Two sealed lead-acid batteries are changed through an opening in the sloping back of a robot's base. The opening needs a cover that also lets the batteries breathe.

- Opening: 232 mm wide and 132 mm high as seen from behind, its middle 290 mm above the floor. The shell there is gently curved and leans about 40 degrees from upright, so the opening is about 172 mm long on the slope. About 20 mm below the opening the slope ends at a lip, and the shell drops upright.
- Four M5 rivet nuts in the shell, 120 mm to each side, at heights 218 and 367 mm. Their flanges stand 1.1 mm proud.
- A splash baffle 188 mm wide is bonded behind the air openings. It reaches from 80 mm below the middle to 44 mm above it, along the slope. Towards the inside only its top is open, 176 mm wide and about 9 mm deep.
- It is seen by guests, wiped daily, and taken off with one tool.
- 100 a year.

The cover lies outside the shell and follows its curve, so a flat sheet would gape at the edges. Gloss ABS, thermoformed to 3 mm and trimmed, follows it and needs no paint.

It runs 1.2 mm off the shell, which just clears the rivet nuts' 1.1 mm flanges. Only its lowest 16 mm or so hang free past the shell's lip, and the lower edge stands about 10 mm off the upright face there. At 280 x 244 mm with 12 mm corners it overlaps the opening by 24 mm at each side and by about 36 mm above and below, which also takes in the four screws. Their holes are 6.6 mm for M5, to allow for the scatter of a formed part.

Six slots of 170 x 7 mm let air in and out, about 70 cm² in all. They are 18 mm apart, which leaves 11 mm bars. The group sits 25 mm below the middle, so that it falls inside the baffle. The way past the baffle is narrower than the slots: 176 x 9 mm, or about 16 cm². Two sealed 12 V batteries of 22 Ah on boost charge need about 0.05 x 12 cells x 8 mA/Ah x 22 Ah / 1000 = 0.11 m³/h of air, for which 28 x 0.11 = 3 cm² each for inlet and outlet is usual, so it is enough.

The model, in CadQuery:

```python
"""Service hatch. Built with the pull of its forming tool along z.

The origin is the middle of the opening, 290 mm above the floor; y runs up the slope, and z points out, 37 degrees above level.
"""

import math
import cadquery as cq

WALL = 3
BASE_ROWS = [(40, 319, -314, 310, 4.2, 4.5, -80), (70, 323, -315, 308, 4.2, 4.5, -80), (130, 328, -312, 282, 4, 4.3, -80),
             (180, 328, -307, 252, 3.8, 4, -80), (240, 322, -301, 208, 3.6, 3.7, -76), (280, 314, -295, 174, 3.3, 3.4, -68),
             (340, 293, -279, 122, 2.9, 3.1, -56), (405, 260, -246, 77, 2.6, 2.7, -50), (449, 227, -208, 58, 2.5, 2.4, -52),
             (480, 200, -180, 53, 2.6, 2.2, -58), (505, 182, -164, 54, 2.7, 2.1, -62)]
HATCH_Z, HATCH_TILT, HATCH_GAP = 290, 37, 1.2
HATCH_SIZE = (280, 244, 12)
HATCH_SCREWS = [(x, z) for z in (218, 367) for x in (-120, 120)]  # x, z
VENTS, VENT_PITCH, VENT, VENT_Y = 6, 18, (170, 7), -25
CLEAR = {3: 3.4, 4: 4.5, 5: 5.5, 6: 6.6, 8: 9}  # ISO 273 clearance holes
HATCH = cq.Plane(origin=(0, 166, HATCH_Z), xDir=(-1, 0, 0),
                 normal=(0, math.cos(math.radians(HATCH_TILT)), math.sin(math.radians(HATCH_TILT))))


def running(steps):
    """The running total of the steps, from 0."""
    run = [0]
    for step in steps:
        run.append(run[-1] + step)
    return run


def last_below(run, s):
    """The index of the last total that is not above s."""
    return sum(r <= s for r in run) - 1


def even(rows, count):
    """Rows at even steps on fair curves through the given ones."""
    steps = [math.hypot(b[0] - a[0], max(abs(v - u) for u, v in zip(a[1:5], b[1:5]))) for a, b in zip(rows, rows[1:])]
    rates = [[(v - u) / h for u, v in zip(a, b)] for a, b, h in zip(rows, rows[1:], steps)]
    inner = [[(p * k + q * h) / (h + k) for p, q in zip(a, b)] for a, b, h, k in zip(rates, rates[1:], steps, steps[1:])]
    slopes, run, out = [rates[0], *inner, rates[-1]], running(steps), []
    for i in range(count):
        s = run[-1] * i / (count - 1)
        k = min(last_below(run, s), len(steps) - 1)
        t, h = (s - run[k]) / steps[k], steps[k]
        out.append([(1 + 2 * t) * (1 - t) ** 2 * a + t * (1 - t) ** 2 * h * p + t * t * (3 - 2 * t) * b + t * t * (t - 1) * h * q
                    for a, b, p, q in zip(rows[k], rows[k + 1], slopes[k], slopes[k + 1])])
    return out


def section(z, x0, x1, y0, y1, front, back, mid, count):
    """Evenly spaced points round one section: two half superellipses that meet at the widest line."""
    points = []
    for depth, power, way in ((y1 - mid, back, 1), (y0 - mid, front, -1)):
        turns = [math.pi * (1 - math.cos(math.pi * k / 200)) / 2 for k in range(201)]
        fine = [((x0 + x1) / 2 + way * (x1 - x0) / 2 * math.copysign(abs(math.cos(t)) ** (2 / power), math.cos(t)),
                 mid + depth * abs(math.sin(t)) ** (2 / power)) for t in turns]
        run = running(math.dist(a, b) for a, b in zip(fine, fine[1:]))
        for k in range(count):
            i = last_below(run, run[-1] * k / count)
            f = (run[-1] * k / count - run[i]) / (run[i + 1] - run[i])
            points.append(cq.Vector(*(a + (b - a) * f for a, b in zip(fine[i], fine[i + 1])), z))
    return points


def body(rows, inset, levels, count):
    """A smooth solid through the rows; inset moves its skin inward along the normal."""
    rows = [(r[0], -r[1], *r[1:]) for r in rows]
    rings, wires = [section(*r, count) for r in even(rows, levels)], []
    for i, ring in enumerate(rings):
        below, above, points = rings[max(i - 1, 0)], rings[min(i + 1, levels - 1)], []
        for k, p in enumerate(ring):
            normal = (ring[(k + 1) % len(ring)] - ring[k - 1]).cross(above[k] - below[k]).normalized()
            points.append(p - normal * inset)
        if i in (0, levels - 1):
            level = sum(p.z for p in points) / len(points)
            points = [cq.Vector(p.x, p.y, level) for p in points]
        edges = []
        for half, way in ((points[:count + 1], 1), (points[count:] + points[:1], -1)):
            tangents = [cq.Vector(0, way * (half[1] - half[0]).Length, 0), cq.Vector(0, -way * (half[1] - half[0]).Length, 0)]
            edges.append(cq.Edge.makeSpline(half, tangents=tangents, parameters=list(range(count + 1)), scale=False))
        wires.append(cq.Wire.assembleEdges(edges))
    return cq.Solid.makeLoft(wires)


def base_body(inset):
    return body(BASE_ROWS, inset, 18, 18)


def spot(solid, start, end):
    """The point where a line from start to end first meets the solid, and the normal there, which points out."""
    start, end = cq.Vector(start), cq.Vector(end)
    inside = cq.Edge.makeLine(start, end).intersect(solid)
    vertex = min(inside.Vertices(), key=lambda v: (v.Center() - start).Length)
    face = min(solid.Faces(), key=lambda f: f.distance(vertex))
    point = vertex.Center()
    normal = face.normalAt(point)
    return point, normal if normal.dot(end - start) < 0 else normal * -1


def hatch_outline():
    vents = (
        cq.Workplane("XY", origin=(0, VENT_Y, 0))
        .rarray(1, VENT_PITCH, 1, VENTS)
        .slot2D(*VENT)
        .extrude(40, both=True)
    )
    width, height, radius = HATCH_SIZE
    return cq.Workplane("XY").box(width, height, 80).edges("|Z").fillet(radius).cut(vents)


def hatch_holes(depth=7):
    base, holes = base_body(0), []
    for x, z in HATCH_SCREWS:
        point, normal = spot(base, (x, 400, z), (x, 0, z))
        start = point + normal * (HATCH_GAP + WALL + 1)
        holes.append(cq.Solid.makeCylinder(CLEAR[6] / 2, depth + 1, start, normal * -1))
    return holes


to_hatch = cq.Location(HATCH).inverse

hatch = (
    hatch_outline()
    .intersect(cq.Workplane(obj=base_body(-HATCH_GAP - WALL).moved(to_hatch)))
    .cut(cq.Workplane(obj=base_body(-HATCH_GAP).moved(to_hatch)))
)
for tool in hatch_holes():
    hatch = hatch.cut(cq.Workplane(obj=tool.moved(to_hatch)))

result = hatch
```
